On a track roller's axle, something must keep the outer bearing from wandering toward the side plate.

- The axle is 15 mm in diameter and its end butts against the plate.
- From the bearing's face to the plate is 15.5 mm.
- The bearing's inner ring is 20.4 mm across at its face; the seal and outer ring beyond it turn and must not be touched.
- The plate must always clamp on the axle, never squeeze the bearings. About 1 mm of endways float is acceptable.
- A sideways slide can push the robot's whole weight, 530 N, through one roller.
- The part goes on by hand and lives in water and grit.
- Yearly need: 600.

A loose ring on the axle is the simplest stop, and it comes off with the plate. Its length is 14.5 mm, 1 mm less than the space. The plate therefore seats on the axle first and the bearings see no clamping force.

The outside is 20 mm, just inside the 20.4 mm inner ring, so it can't rub the seal. The bore is 15.2 mm for an easy sliding fit. A 0.3 mm chamfer at the bearing end helps it onto the axle.

I turn it from 6061-T6. At the chamfered end the contact area is about 118 mm², so 530 N gives 4.5 MPa. Steel would add mass without a need.

The part in FreeCAD (millimetres):

```python
"""Roller sleeve."""

import FreeCAD as App
import Part
from FreeCAD import Vector

FRAME_GAP = 89
ROLLER_W = 58
COLLAR_D, ROLLER_FLOAT = 20, 1
BEARING_6002 = (15, 32, 9, 20.4)


def barrel(d, z0, z1):
    """A cylinder on the z axis, from z0 to z1."""
    return Part.makeCylinder(d / 2, abs(z1 - z0), Vector(0, 0, min(z0, z1)))


ROLLER_SLEEVE_L = (FRAME_GAP - ROLLER_W) / 2 - ROLLER_FLOAT
CHAMFER = 0.3

d = BEARING_6002[0] + 0.2
sleeve = barrel(COLLAR_D, -ROLLER_SLEEVE_L, 0)
sleeve = sleeve.cut(barrel(d, -ROLLER_SLEEVE_L, 0))
sleeve = sleeve.cut(Part.makeCone(d / 2 + CHAMFER, d / 2, CHAMFER, Vector(0, 0, -ROLLER_SLEEVE_L)))

result = sleeve
Part.show(result)
```
